This part holds an upright gearmotor that drives a belt along a robot arm. Origin: the output axis, at the reducer's downward mounting face; x runs across the arm, y toward its root.

The reducer is 90 mm round, with a 68 mm spigot, 3 long, and four M6 threads on an 80 mm circle at 45°. Below it hangs a pulley with 88 mm flanges, whose top is 15 mm under the mounting face, and a 40 mm hub that rises to 10 mm under it. The belt drives with up to 1,650 N. Its two tensioned strands together pull harder than that, toward -y and 33 mm below that face: allow 3,100 N, the most that the reducer's output bearings take.

Supports, cut to suit your height: a wall right across at y = 53 to 63, and a post at x = -122 to -50, y = -85 to -75. A switch bracket, 30 wide at x = 18, joins the underside from y = -85 forward and wants 20 mm of overlap. A sensor box sits on top, with two M5 screws at x = -117, y = -43 and 57. A cover stands at x = 56. Sixty a year.

Everything here hangs on one flat plate, so I use 12 mm S235, laser cut and drilled, with only the reducer's seat bored.

Thickness is squeezed from below: the top of the pulley's flanges is 15 mm under the mounting face, so 12 leaves 3 mm of air. The four M6 heads would foul the flanges, which reach further out than the screw circle. They are therefore sunk 6.5 mm from underneath, leaving 5.5 mm of plate under each head.

The spigot locates the reducer against the two strands' 3,100 N. Its seat is 68.04 wide and 4 deep for a spigot of 3, so the flange lands on the plate and not on the spigot's end. A 46 mm hole passes the 40 mm hub.

The outline, 185 x 168, follows the neighbours: back to the wall's far side at y = 63, forward to -105 for the bracket's overlap, left to -137 under the sensor box, and right to 48, just past the reducer and 8 mm short of the cover.

The model, in build123d:

```python
"""Reach shelf. z = 0 is its underside, 12 below the reducer's mounting face."""

import math
from functools import cache
from build123d import *

UP = (0, 0, 1)
DOWN = (0, 0, -1)
BOTH = (-1, 1)
CLEAR = {5: 5.5, 6: 6.6, 8: 9, 10: 11, 12: 13.5, 16: 17.5}
PLANETARY = {120: dict(body=115, spigot=80, circle=100, screw=10, shaft=25, key=8, shoulder=9, out=47),
             90: dict(body=90, spigot=68, circle=80, screw=6, shaft=22, key=6, shoulder=10, out=46)}
SPIGOT_PLAY = 0.04
SPIGOT_SEAT, SHAFT_HOLE, REDUCER_SINK = 4, 46, (11, 6.5)  # the size 90 reducers sit in a recess
HOOD_BACK = -120
PULLEY_X = 92
PULLEY_Y = -185
STAND_T = 12
STAND_X = (-45, 140)
STAND_FRONT = -290
WALL_Y = HOOD_BACK - 2
BOX_SCREW_X = 50
ARM_BOX_AT = (-25, -178)


def sin(degrees):
    return math.sin(math.radians(degrees))


def cos(degrees):
    return math.cos(math.radians(degrees))


def circle_of(d, count=4, start=45):
    return [(d / 2 * cos(start + 360 * k / count), d / 2 * sin(start + 360 * k / count)) for k in range(count)]


def boss(d, length, way, *starts, mode=Mode.ADD):
    with Locations(*[Plane(p, z_dir=way) for p in starts]):
        Cylinder(d / 2, length, align=(Align.CENTER, Align.CENTER, Align.MIN), mode=mode)


def holes(d, depth, way, *mouths):
    boss(d, depth, way, *mouths, mode=Mode.SUBTRACT)


def corners(xs, ys):
    return [(xs[0], ys[0]), (xs[1], ys[0]), (xs[1], ys[1]), (xs[0], ys[1])]


def outline(points, radius=0, plane=Plane.XY):
    """A sketch through these corners, rounded by radius."""
    area = sum(a[0] * b[1] - a[1] * b[0] for a, b in zip(points, [*points[1:], points[0]]))
    with BuildSketch(plane) as sketch:
        Polygon(*(points if area > 0 else points[::-1]), align=None)
        if radius:
            fillet(sketch.vertices(), radius)
    return sketch.sketch


def reducer_seat(y, t):
    """Cuts the seat of a size 90 reducer that stands on a plate."""
    size = PLANETARY[90]
    screws = [(a, y + b, 0) for a, b in circle_of(size["circle"])]
    holes(SHAFT_HOLE, t, UP, (0, y, 0))
    holes(size["spigot"] + SPIGOT_PLAY, SPIGOT_SEAT, DOWN, (0, y, t))
    holes(CLEAR[6], t, UP, *screws)
    holes(*REDUCER_SINK, UP, *screws)


@cache
def make_reach_shelf():
    with BuildPart() as part:
        extrude(outline(corners([x - PULLEY_X for x in STAND_X], (STAND_FRONT - PULLEY_Y, WALL_Y - PULLEY_Y)), 4), STAND_T)
        reducer_seat(0, STAND_T)
        holes(5, STAND_T, UP, *[(ARM_BOX_AT[0] - PULLEY_X, ARM_BOX_AT[1] - PULLEY_Y + s * BOX_SCREW_X, 0) for s in BOTH])
    return part.part


result = make_reach_shelf()
```
